Two pipe rings share oil among the six cylinders of a grab. Design the connection by which the main hose feeds a ring.

- Ring: steel pipe, 33.7 mm outside with a 6.35 mm wall, bent to a radius of 270 mm. The connection stands on the outside of the pipe, square to it.
- Hose end: G1 thread, stud 18 mm long, sealed by a collar of 40.5 mm diameter.
- Pressure up to 180 bar. Flow is 100 l/min in, and up to 156 l/min back when the grab opens.
- Nothing that could come loose may stay in the oil way.
- One on each ring, two rings in a grab, 60 a year.

The thread needs a body wider than the pipe, yet the weld wants a narrow foot. So the boss is 46 mm in diameter round the G1 thread and tapers at 35° to a straight foot of 21 mm. Taper and foot form one side of the weld groove.

The foot is coped to the pipe's 33.7 mm diameter, so it sits without rocking. A 17.5 mm way runs through it. If the taper ran on down to the pipe's flanks, the lip round this way would be 1.9 mm wide there, but 4.6 mm along the crown, where the cope cuts the taper higher up. A weld that doesn't get through leaves a slit that can hold scale. So the taper ends 0.5 mm above the crown and the foot runs straight down from there, which makes the lip 1.75 mm wide all round. The weld must get through this lip, and reach up on to the taper to cover the foot's thin wall. Drilling on into the pipe after welding then clears the root out of the oil's path, and the chips must be flushed out of the ring. At 156 l/min the oil runs at about 11 m/s through the 17.5 mm way.

The thread is 22 mm deep for the 18 mm stud. The wall round it is 6.4 mm thick: at 180 bar its inner face bears 18 × (23² + 16.6²)/(23² − 16.6²) = 57 MPa, a sixth of the steel's yield strength. Below the thread the taper thins the wall to 4.5 mm at the floor of the tapping hole, where it bears 18 × (20² + 15.5²)/(20² − 15.5²) = 72 MPa, a fifth of the yield strength. The 40 mm height keeps thread and sealing face away from the weld.

It is turned from S355 bar, which welds to the pipe, then tapped and coped.

CAD program (FreeCAD, mm):

```python
"""Inlet boss."""

import math
import FreeCAD as App
import Part
from FreeCAD import Vector


def tan(degrees):
    return math.tan(math.radians(degrees))


G1 = (33.25, 2.309, 30.956)
RING_D = 33.7
INLET = (G1, 46, 40, 21, 17.5, 18)
DOWN = Vector(0, 0, -1)


def profile(*points):
    """Half the section of a turned piece, from (diameter, z) points."""
    corners = [Vector(d / 2, 0, z) for d, z in points]
    return Part.Face(Part.makePolygon(corners + corners[:1]))


def socket_outside(d, high, foot):
    low = -math.ceil(RING_D / 2 - math.sqrt(RING_D**2 - foot**2) / 2)
    straight = 0.5  # the taper starts so far above the pipe's crown, so that the cope leaves an even lip all round
    return [(foot, low), (foot, straight), (d, straight + (d - foot) / 2 / tan(35)), (d, high - 1), (d - 2, high)]


def socket_holes(thread, high, bore, stud):
    top = Vector(0, 0, high)
    return [
        Part.makeCylinder(bore / 2, high + 9, top, DOWN),
        Part.makeCylinder(thread[0] / 2, stud + 4, top, DOWN),
        Part.makeCylinder(thread[2] / 2, stud + 8, top, DOWN),
    ]


thread, d, high, foot, bore, stud = INLET

outside = socket_outside(d, high, foot)
socket = profile((0, outside[0][1]), *outside, (0, high)).revolve(Vector(0, 0, 0), Vector(0, 0, 1), 360)
pipe = Part.makeCylinder(RING_D / 2, 2 * RING_D, Vector(0, -RING_D, -RING_D / 2), Vector(0, 1, 0))
socket = socket.cut(pipe)
for drill in socket_holes(thread, high, bore, stud):
    socket = socket.cut(drill)

result = socket.removeSplitter()
Part.show(result)
```
